We need an upturned tip for the left wing of a 22 m/s observation drone, to cut the drag of the tip vortex. Take x forward from the main spar, y left from the aircraft's centre line and z up from the ground, in mm.

The wing ends at y 972 with a section from x 39 to −91, 11% thick and cambered 2.5%, set 2.9° nose-up, with its mean line at z 230 where x is 0. A hollow spigot stands 7.5 out of that end, 1.05 inside the wing's outer surface. The aileron's hinge wire, 2 mm thick and 380 long, leaves that end at (−58, 972, 227) and runs straight on to y 1,001. It has to be drawn out past the tip when it is replaced.

The tip must stay within y 1,200. In a 5 g pull-up the air load is about 1 kPa over its surface. Temperatures run from −10 to 50 °C. Eighty a year.

A flat tip extension would add span and root bending for the same effect, so I turn the tip upwards. It curves out of the wing's own section and then rises at 51° from level to z 347, ending at y 1,090. The chord shrinks from 130 to 11 mm as the leading edge sweeps back.

The surface is about 0.0127 m², so the air load is some 13 N, acting about 62 mm from the joint: 0.8 N m. That is little for a closed shell, and sintered PA12 with a 1.4 mm wall will do. Above z 310 the section gets too slim to be worth hollowing, and I leave it solid.

The first 8 mm are a straight collar with a 0.9 mm wall that slips over the wing's spigot and is bonded there, so the outside runs on without a step. A 3 mm hole follows the hinge line out through the skin. It lets the 2 mm wire pass freely without the winglet coming off.

CAD program (FreeCAD, mm):

```python
"""Left winglet."""

import math
import FreeCAD as App
import Part
from FreeCAD import Vector

FAR = 1500  # beyond every piece
INCIDENCE, CAMBER = 2.9, 0.025
ROOT_Y = 120
WINGLET_Y = 972
TIP_Y = 980
WING = {ROOT_Y: (72, -145, 239, 0.13), TIP_Y: (39, -90, 230, 0.11)}  # leading edge, trailing edge, height at x 0, thickness
WINGLET = [(992, 232, 36, -90, 22), (1003, 240, 23, -94, 45), (1024, 267, -12, -106, 51), (1048, 296, -53, -121, 51),
           (1072, 325, -95, -136, 51), (1084, 340, -119, -144, 51), (1090, 347, -137, -148, 51)]
WINGLET_SOLID = 310  # it is solid above this height
SKIN = 0.9
EDGE = 0.9
AILERON_HINGE = ((-73, 626), (-58, 966))
HORN_AT = 82
HINGE_D = 2
HINGE_OUT = 380


def between(a, b, t):
    return [u + (v - u) * t for u, v in zip(a, b)]


def slab(shape, xs=(-FAR, FAR), ys=(-FAR, FAR), zs=(-FAR, FAR)):
    """What lies of a body between the given limits."""
    return shape.common(Part.makeBox(xs[1] - xs[0], ys[1] - ys[0], zs[1] - zs[0], Vector(xs[0], ys[0], zs[0])))


def half_thickness(u, chord, thick):
    """NACA four-digit thickness at the share u of the chord, with a blunt trailing edge."""
    return 5 * thick * chord * (0.2969 * math.sqrt(u) - 0.126 * u - 0.3516 * u ** 2 + 0.2843 * u ** 3 - 0.1036 * u ** 4) + u * EDGE / 2


def mean_line(x, lead, trail, lifting):
    """Height of the mean line at x over its height at x 0; lifting runs from 0 (symmetric) to 1 (the wing's)."""
    arch = lambda at: 4 * CAMBER * (lead - at) * (at - trail) / (lead - trail)
    return lifting * (arch(x) - arch(0) + x * math.tan(math.radians(INCIDENCE)))


def aerofoil(lead, trail, thick, lifting=0.0, inset=0.0):
    """A section in the XZ plane; with inset, the room inside a skin that thick."""
    chord = lead - trail
    last = max(k / 500 for k in range(150, 501) if half_thickness(k / 500, chord, thick) >= inset + 0.4)
    nose = lead - 1.3 * inset
    faces = []
    for up in (1, -1):
        points = [Vector(nose, 0, mean_line(nose, lead, trail, lifting))]
        for k in range(1, 9):
            u = last * (k / 8) ** 2 + 1.3 * inset / chord * (1 - k / 8)
            slope = math.atan((half_thickness(u + 0.001, chord, thick) - half_thickness(u, chord, thick)) / (0.001 * chord))
            x = lead - u * chord - inset * math.sin(slope)
            points.append(Vector(x, 0, mean_line(x, lead, trail, lifting) + up * (half_thickness(u, chord, thick) - inset * math.cos(slope))))
        faces.append(points)
    outline = faces[0][::-1] + faces[1][1:]
    curve = Part.BSplineCurve()
    curve.interpolate(Points=outline, Parameters=[float(k) for k in range(17)])
    return Part.Wire([curve.toShape(), Part.LineSegment(outline[-1], outline[0]).toShape()])


def wing_row(y):
    return between(WING[ROOT_Y], WING[TIP_Y], (y - ROOT_Y) / (TIP_Y - ROOT_Y))


def wing_point(x, y):
    """A point on the wing's mean surface."""
    lead, trail, z, thick = wing_row(y)
    return Vector(x, y, z + mean_line(x, lead, trail, 1))


def wing_section(y, lead, trail, z, thick, inset=0.0):
    section = aerofoil(lead, trail, thick, 1, inset)
    section.Placement = App.Placement(Vector(0, y, z), App.Rotation())
    return section


def wing(y0, y1, inset=0.0):
    return Part.makeLoft([wing_section(y, *wing_row(y), inset) for y in (y0, y1)], True, True)


def winglet(inset=0.0):
    sections = [wing_section(TIP_Y, *WING[TIP_Y], inset)]
    for y, z, lead, trail, cant in WINGLET:
        section = aerofoil(lead, trail, 0.1, max(0, 1 - cant / 45), min(inset, (lead - trail) / 20 - 0.5))
        section.Placement = App.Placement(Vector(0, y, z), App.Rotation(Vector(1, 0, 0), cant))
        sections.append(section)
    return Part.makeLoft(sections, True, False, False, 8)


def make_left_winglet():
    tip = winglet().fuse(wing(WINGLET_Y, TIP_Y)).removeSplitter()
    tip = tip.cut(wing(WINGLET_Y - 1, TIP_Y, SKIN))
    tip = tip.cut(slab(winglet(SKIN + 0.5), zs=(0, WINGLET_SOLID)))
    # the aileron's hinge wire is drawn out here
    a, b = (wing_point(*end) for end in AILERON_HINGE)
    along = (b - a).normalize()
    return tip.cut(Part.makeCylinder((HINGE_D + 1) / 2, HINGE_OUT, a + along * HORN_AT, along))


result = make_left_winglet()
Part.show(result)
```
